Design the plate that joins a servo below to a thrust bearing above, in the pan axis of a small camera mount.

From the pan axis, x to the rear:
- Four pillars under the plate, M3, at x ±17, y ±17.
- The servo's mounting face bears on the underside. It takes 2 mm tapping screws at x -8.3 and -29, y ±10.25. A label 14 mm wide and 1.1 mm high stands up from it as far forward as x -34.3.
- The servo's 19.2 mm disc turns on the axis, through the plate.
- The bearing's lower washer, 42 mm outside and 26 inside, lies on top and needs a flat seat and a rough location.

The servo can react 2.94 N m. A spring pulls it up against the plate with up to 29 N. Its lead needs a tie point at the front. Dry indoor use; 2,000 a year.

Everything here is flat, so it is one laser-cut piece of 1.5 mm 5052, tumbled and anodised black, 63.5 x 42 mm. At 1.5 mm the sheet is thicker than the label, which sits in a window 14.8 mm wide without touching the bearing. The window runs into a 20 mm hole that clears the disc by 0.4 mm all round.

The two rear servo screws fall 13.2 mm from the axis, right under the washer. Their holes are countersunk to 4.2 mm, so 3.8 mm heads lie 0.2 mm below the seat. The front pair is outside the bearing and keeps plain holes.

The bearing needs no rim. M3 cap heads on the pillars, 5.5 mm across, stand 0.3 mm outside the washer and keep it in place. The price is that the washer bridges the label window at the front; at these loads I accept that. A slot at x -38.7 takes the tie.

The part in OpenSCAD (millimetres):

```openscad
// Pan plate.

$fn = 96;

SHEET = 1.5;
M2_CLEAR = 2.2;
M3_CLEAR = 3.4;
PILLAR_XY = 17;
PILLARS = [for (i = [-1, 1], j = [-1, 1]) [i * PILLAR_XY, j * PILLAR_XY]];
SERVO_HOLE_Y = 10.25;
HOLE_NEAR = -8.3;
HOLE_LABEL = -29;
LABEL_FRONT = -34.3;
LABEL_HALF = 7;
DISC_D = 19.2;
TIE_SLOT = [6, 2.5];
PAN_HALF = [[-42.5, 0, 0], [-42.5, 8, 2], [-33.5, 15, 3], [-26, 15, 2], [-20, 21, 3], [21, 21, 4], [21, 0, 0]];
PAN_PLAY = 0.4;
TAPPING_HEAD = 3.8;
TAPPING_DROP = 0.2;
TAPPING_SINK = TAPPING_HEAD + 2 * TAPPING_DROP;
PAN_TIE_X = -38.7;  // slot for a cable tie
WINDOW_R = 0.8;
eps = 0.01;

function unit(v) = v / norm(v);

// The arc that rounds corner p between its neighbours a and b.
function corner_arc(a, p, b, r) =
    let (
        u = unit(a - p),
        v = unit(b - p),
        half = acos(u * v) / 2,
        centre = p + unit(u + v) * r / sin(half),
        from = p + u * r / tan(half) - centre,
        to = p + v * r / tan(half) - centre,
        start = atan2(from[1], from[0]),
        sweep = (atan2(to[1], to[0]) - start + 540) % 360 - 180,
        steps = max(2, ceil(abs(sweep) * $fn / 360))
    )
    [for (k = [0 : steps])
        let (angle = start + sweep * k / steps)
        centre + r * [cos(angle), sin(angle)]];

// The corners of a half that starts and ends on the X axis, with their mirror image.
function both_sides(half) = concat(
    [for (i = [1 : len(half) - 2]) half[i]],
    [for (i = [len(half) - 2 : -1 : 1]) [half[i][0], -half[i][1], half[i][2]]]
);

// A face from corners given as x, y, radius.
module outline(corners) {
    n = len(corners);
    xy = [for (c = corners) [c[0], c[1]]];
    polygon([
        for (i = [0 : n - 1])
            each corner_arc(xy[(i + n - 1) % n], xy[i], xy[(i + 1) % n], corners[i][2])
    ]);
}

module pan_plate_flat() {
    difference() {
        outline(both_sides(PAN_HALF));
        for (p = PILLARS)
            translate(p) circle(d = M3_CLEAR);
        for (x = [HOLE_NEAR, HOLE_LABEL], j = [-1, 1])
            translate([x, j * SERVO_HOLE_Y]) circle(d = M2_CLEAR);
        circle(r = DISC_D / 2 + PAN_PLAY);  // window for the disc; the label's window follows
        translate([LABEL_FRONT - PAN_PLAY, -LABEL_HALF - PAN_PLAY])
            offset(r = WINDOW_R) offset(delta = -WINDOW_R)
                square([PAN_PLAY - LABEL_FRONT, 2 * (LABEL_HALF + PAN_PLAY)]);
        translate([PAN_TIE_X, 0])
            hull()
                for (j = [-1, 1])
                    translate([0, j * (TIE_SLOT[0] - TIE_SLOT[1]) / 2]) circle(d = TIE_SLOT[1]);
    }
}

difference() {
    linear_extrude(SHEET) pan_plate_flat();
    for (j = [-1, 1])  // these two screws lie under the bearing
        translate([HOLE_NEAR, j * SERVO_HOLE_Y, SHEET - TAPPING_SINK / 2])
            cylinder(h = TAPPING_SINK / 2 + eps, r1 = 0, r2 = TAPPING_SINK / 2 + eps);
}
```
